Job: lock a slide-in power supply in its bay by itself, and let go when a thumb pushes a grip to the right.

Datum: the case's lower left front corner; x right, y rearward, z up; mm.
- Left case wall, x 0–0.8: two 2.5 rivets at y 60 and 67.5, z 18.5; slots for the catch at y 5–15.4, z 8.9 and 28.1, each 2.2 high.
- Front panel, y 0–0.8: window x 2.2–6.8, z 9.8–27.2.
- Bay wall, 1 thick, up to 0.6 from the case; its locking slot y 5.5–14, z 7–30.
- Grip, y −6 to −29, z 18.5: socket 1.05 wide, 10.3 high, 9.3 deep, with a 3.3 hole in its left side 4.5 from the mouth.
- Release under 15 N at the grip's middle; survive 50 N there.
- Hold 80 N of pull.
- 300,000 a year.

One spring does the locking, returning and releasing: 420 stainless, 0.8 mm thick and 16 mm high, formed soft in a progressive die, then hardened and blackened.

The leaf lies on the wall at its rivets, then steps inward to x 2.6 and runs out through the window. Two ears folded from its edges stand 2.2 mm out of the case, right through gap and bay wall. A 22° ramp pushes them in on insertion; their front edge is square, so a pull cannot cam them out.

Bringing the ears flush takes about 4 N at the grip. The window stops the leaf after 3.8 mm. A 50 N shove then bends the leaf with 50 × 17.5 = 875 N·mm. On the 14 mm left between the corner reliefs that is at most 590 MPa, about half its strength.

The front end narrows to a 10 mm tongue. A half-sheared peg, 0.4 mm high, snaps into the grip's hole.

The part in OpenSCAD (millimetres):

```openscad
// Latch leaf.

$fn = 96;

height = 40;
sheet = 0.8;
relief = 1;
latch_z = 18.5;
leaf_h = 16;
leaf_t = 0.8;
leaf_r = 3.2;
leaf_x = 2.6;
leaf_root = 53;
leaf_end = 72.5;
joggle = 20;
catch_y = 6;
catch_out = 2.2;
catch_angle = 22;
catch_land = 1.5;
catch_r = 1.2;
rivet_y = [60, 67.5];
rivet_seat = [3.8, 2.6];
tongue_l = 9;
tongue_h = 10;
peg_d = 3;
peg_h = 0.4;
grip_y = -6;
catch_foot = sheet - 0.2;  // the ramp begins inside the wall
catch_l = catch_land + (catch_foot + catch_out) / tan(catch_angle);
catch_z = [for (s = [-1, 1]) latch_z + s * (leaf_h / 2 + catch_r + leaf_t / 2)];
catch_w = catch_z[1] - catch_z[0];

seat = sheet + leaf_t / 2;
run = (leaf_x - sheet - leaf_t / 2) / tan(joggle);
half = leaf_t / 2;
tip_y = grip_y - tongue_l;
corner_r = 1.5;
relief_r = 0.8;
eps = 0.01;

// Centres of the two bends
bend_l = (leaf_r + half) * tan(joggle / 2);
seat_bend = [seat + half + leaf_r, leaf_root + run + bend_l];
root_bend = [leaf_x - half - leaf_r, leaf_root - bend_l];

function arc(c, r, from, to, steps = 8) =
    [for (i = [0:steps]) let (a = from + (to - from) * i / steps)
        c + r * [cos(a), sin(a)]];

// Extrudes a (y, z) outline along +x
module along_x(length) {
    rotate([90, 0, 90]) linear_extrude(length) children();
}

// Strip from the origin along +x, with its far corners rounded
module rounded_end(l, w, r) {
    hull() {
        translate([0, -w / 2]) square([l - r, w]);
        for (s = [-1, 1])
            translate([l - r, s * (w / 2 - r)]) circle(r);
    }
}

// Joggled strip, with the bends rounded inside and outside
module joggled_strip() {
    translate([0, 0, latch_z - leaf_h / 2 - eps])
        linear_extrude(leaf_h + 2 * eps)
            polygon(concat(
                [[seat + half, leaf_end + eps]],
                arc(seat_bend, leaf_r, 180, 180 + joggle),
                arc(root_bend, leaf_r + leaf_t, joggle, 0),
                [[leaf_x + half, tip_y - eps], [leaf_x - half, tip_y - eps]],
                arc(root_bend, leaf_r, 0, joggle),
                arc(seat_bend, leaf_r + leaf_t, 180 + joggle, 180),
                [[seat - half, leaf_end + eps]]
            ));
}

module leaf_outline() {
    translate([grip_y, 0])
        rounded_end(leaf_end - grip_y, leaf_h, corner_r);
    // Narrow tongue for the grip
    translate([grip_y + eps, 0]) mirror([1, 0])
        rounded_end(tongue_l + eps, tongue_h, corner_r);
}

module leaf_blank() {
    intersection() {
        joggled_strip();
        translate([0, 0, latch_z]) along_x(leaf_x + leaf_t) leaf_outline();
    }
}

// The catch is two ears folded outward from the leaf's edges: a ramp going in, and coming out a square edge from the leaf to the tip
module catch() {
    difference() {
        translate([-catch_out, catch_y, latch_z])
            rotate([-90, 0, 0])
                linear_extrude(catch_l)
                    difference() {
                        rounded_end(catch_out + leaf_x + half, catch_w + leaf_t, catch_r + leaf_t);
                        translate([-eps, 0])
                            rounded_end(catch_out + leaf_x - half + eps, catch_w - leaf_t, catch_r);
                    }
        ramp();
    }
}

module ramp() {
    linear_extrude(height)
        polygon([
            [-catch_out - eps, catch_y + catch_land],
            [-catch_out, catch_y + catch_land],
            [catch_foot, catch_y + catch_l],
            [catch_foot, catch_y + catch_l + eps],
            [-catch_out - eps, catch_y + catch_l + eps],
        ]);
}

// reliefs beside the ears
module reliefs() {
    for (y = [catch_y - 2 * relief, catch_y + catch_l], s = [-1, 1])
        translate([leaf_x - leaf_t, y, latch_z + s * leaf_h / 2 - relief])
            along_x(2 * leaf_t)
                hull()
                    for (u = [relief_r, 2 * relief - relief_r],
                         v = [relief_r, 2 * relief - relief_r])
                        translate([u, v]) circle(relief_r);
}

module rivet_holes() {
    for (y = rivet_y)
        translate([0, y, latch_z])
            along_x(sheet + leaf_t + eps) circle(d = rivet_seat[1]);
}

// Half-sheared peg that snaps into the grip
module peg() {
    translate([leaf_x - half - peg_h, grip_y - tongue_l / 2, latch_z])
        along_x(peg_h + eps) circle(d = peg_d);
}

difference() {
    union() {
        difference() {
            leaf_blank();
            reliefs();
        }
        catch();
        peg();
    }
    rivet_holes();
    translate([leaf_t, 0, 0]) peg();
}
```
